A 75 kg drone lands on bent tube skids, 28 mm across and powder-coated. Each foot touches the ground over a straight stretch 104 mm long, between bends of 75 and 56 mm radius. It needs a cover that grips wet asphalt, spares the coating and takes up to 740 N in a rough landing. It has to go on over the tube's open end and past a bend. 200 a year.

Rubber gives grip and cushioning together, and a rubber sleeve can be pushed round a bend. I choose EPDM because it stands sun, rain and ozone for years.

The sleeve is a plain length of extruded hose, 28 mm inside and 34 mm outside. The bore equals the bare tube, so it sits snugly on the coating. The 3 mm wall can wear for a long time before metal shows. At 105 mm it covers the whole straight stretch and just reaches both bends, so the tube doesn't touch flat ground beside it.

Hose is bought by the metre and cut square, which needs no tool of our own.

The model, in FreeCAD:

```python
"""Foot sleeve."""

import FreeCAD as App
import Part
from FreeCAD import Vector

LEG_D = 28
FOOT_D = 34
FOOT_L = 105

X = Vector(1, 0, 0)


def rod(point, along, d, length):
    """A round boss, or hole, that runs from a point along a direction."""
    return Part.makeCylinder(d / 2, length, Vector(*point), along)


def tube(d, wall, length):
    outer = rod((0, 0, 0), X, d, length)
    return outer.cut(rod((0, 0, 0), X, d - 2 * wall, length))


result = tube(FOOT_D, (FOOT_D - LEG_D) / 2, FOOT_L)
Part.show(result)
```
